- 600 a year; one goes on each end of a robot's spring balancer and links it to a pivot pin.
- Datum: pivot centre.
- Bearing: a bought spherical plain bearing, 75 mm outside. Its outer ring is 28 mm wide and its inner ring 35 mm.
- The inner ring is clamped between a 60 mm collar on one side and a 70 mm nut on the other. The eye must clear both while it tilts a little.
- Balancer side: an M24 thread and a flat face square to the pull, 90 mm from the pivot. At one end the mating part is a bar, 50 mm across, whose thread enters 36 mm; at the other it is a flat disc with a bolt that enters 35 mm.
- The pull swings between 5.7 and 14.8 kN with every lift.
- Hosed down; greased at assembly.

The load is a straight pull, so a flat eye cut from 40 mm S355 plate does the job. At this thickness flame cutting is cheap, and only the working faces are machined afterwards.

The head is 110 mm across. Beside the bearing, both sides together, some 35 × 40 mm of steel remains: 14.8 kN / 1,400 mm² = 11 MPa, low enough for a load that comes with every lift. The neck is 60 mm wide, faced at 90 mm and tapped M24, with a short relief at the mouth so that the bar's shoulder seats flat. Behind a 42 mm thread, a tap drill with the usual three pitches of run-out would break into the bearing seat: with its tip it would go 57.3 mm deep, and only 52.5 mm of steel lies between face and seat. So the thread is 38 mm deep, cut with a bottoming tap, and the drill goes 44 mm deep at full diameter; its tip ends 2.2 mm short of the seat, and the bar's 36 mm still go in.

The bearing seat is bored 34 mm deep from one side, 0.04 mm under size for a press fit. A 6 mm lip with a 70 mm opening stops the ring and centres it in the plate. The 60 mm collar passes through that opening, and the 70 mm nut has the open 75 mm side.

The model, in build123d:

```python
"""Balancer eye. The origin lies on the pivot's axis, in the plate's face on the lip's side, so the pivot centre is at z = 20; the neck points to -Y."""

import math
from typing import NamedTuple
from build123d import *

DOWN = (0, -1, 0)
TOP = (0, 0, 1)
PITCH = {3: 0.5, 4: 0.7, 5: 0.8, 6: 1, 8: 1.25, 10: 1.5, 12: 1.75, 16: 2, 20: 2.5, 24: 3}
LEAD_IN = 0.8  # chamfer at seats and shaft ends
CUP = 0.04  # the bore for an outer ring is so much under size, P7


class Bore(NamedTuple):
    """A seat: steps of (diameter, depth) from its mouth inward; the first `fits` of them are finished to size, behind a lead-in of that cone angle."""
    at: tuple
    out: tuple
    steps: list
    fits: int = 1
    cone: int = 90


class Holes(NamedTuple):
    """Drilled holes; with a pitch they are tapped to the depth."""
    spots: list
    out: tuple
    d: float
    depth: float
    pitch: float = 0
    through: bool = False
    reamed: bool = False


def tapped(spots, out, m, depth, through=False):
    return Holes(spots, out, m, depth, PITCH[m], through)


def polar(length, angle, z=0):
    return Vector(length * math.cos(math.radians(angle)), length * math.sin(math.radians(angle)), z)


EYE_BEARING = (50, 75, 35, 28)
EYE_D, EYE_WIDTH, EYE_NECK, EYE_LENGTH = 110, 40, 60, 90


def belt(*circles):
    """The outline of a band led anticlockwise round circles (x, y, radius); a negative radius is a hollow."""
    ends = []
    for (ax, ay, ar), (bx, by, br) in zip(circles, circles[1:] + circles[:1]):
        angle = math.degrees(math.atan2(by - ay, bx - ax) - math.acos((ar - br) / math.hypot(bx - ax, by - ay)))
        ends.append((Vector(ax, ay) + polar(ar, angle), Vector(bx, by) + polar(br, angle)))
    with BuildSketch() as outline:
        with BuildLine():
            for (a, b), (c, _) in zip(ends, ends[1:] + ends[:1]):
                Line(a, b)
                TangentArc(b, c, tangent=b - a)
        make_face()
    return outline.sketch


def revolved(points):
    """A body of revolution about z from (radius, z) points."""
    with BuildPart() as body:
        with BuildSketch(Plane.XZ):
            with BuildLine():
                Polyline(*points, close=True)
            make_face()
        revolve(axis=Axis.Z)
    return body.part


def facing(at, out):
    return Location(Plane(at, x_dir=(0, 0, 1) if out[0] else (1, 0, 0), z_dir=out))


def drill_size(holes):
    """Diameter and depth of the drilled hole: a tap drill goes two pitches beyond the thread, which a bottoming tap cuts."""
    return round(holes.d - holes.pitch - 0.3 * holes.reamed + 0.001, 1), holes.depth + (1 if holes.through else 2 * holes.pitch + 2 * holes.reamed)


def machine(cuts):
    """Takes the seats and holes of a list out of the part that is being built."""
    for cut in cuts:
        if isinstance(cut, Bore):
            mouth, lead, flare = cut.steps[0][0] / 2, LEAD_IN * bool(cut.fits), math.tan(math.radians(cut.cone / 2))
            tops = [lead / flare, *(depth for _, depth in cut.steps)]
            walls = [p for (d, depth), top in zip(cut.steps, tops) for p in ((d / 2, -top), (d / 2, -depth))]
            add(facing(cut.at, cut.out) * revolved([(0, 1), (mouth + lead + flare * bool(lead), 1), *walls, (0, -tops[-1])]), mode=Mode.SUBTRACT)
        elif isinstance(cut, Holes):
            d, deep = drill_size(cut)
            thread = [(cut.d / 2, -cut.depth), (d / 2, -cut.depth)] if d < cut.d else []
            end = [(cut.d / 2, -deep), (0, -deep)] if cut.through else [*thread, (d / 2, -deep), (0, -deep - 0.3 * d)]
            hole = revolved([(0, 1), (cut.d / 2, 1), *end])
            add([facing(at, cut.out) * hole for at in cut.spots], mode=Mode.SUBTRACT)


BALANCER_EYE_CUTS = [Bore((0, 0, EYE_WIDTH), TOP, [(EYE_BEARING[1] - CUP, (EYE_WIDTH + EYE_BEARING[3]) / 2), (EYE_BEARING[1] - 5, EYE_WIDTH + 1)]),
                     Bore((0, -EYE_LENGTH - 3, EYE_WIDTH / 2), DOWN, [(EYE_NECK + 20, 3), (25, 9)], 0), tapped([(0, -EYE_LENGTH, EYE_WIDTH / 2)], DOWN, 24, 38)]  # the drill's tip ends 2.2 short of the bearing's seat


def eye_outline():
    return belt((0, 0, EYE_D / 2), *[(way * (EYE_NECK / 2 - 4), 1 - EYE_LENGTH, 4) for way in (-1, 1)])


outline = eye_outline()
thickness = EYE_WIDTH
openings = ()
rounds = ()
holes = BALANCER_EYE_CUTS

with BuildPart() as piece:
    with BuildSketch():
        add(outline)
        for opening in openings:
            add(opening, mode=Mode.SUBTRACT)
        for places, d in rounds:
            with Locations(*places):
                Circle(d / 2, mode=Mode.SUBTRACT)
    extrude(amount=thickness)
    machine(holes)

result = piece.part
```
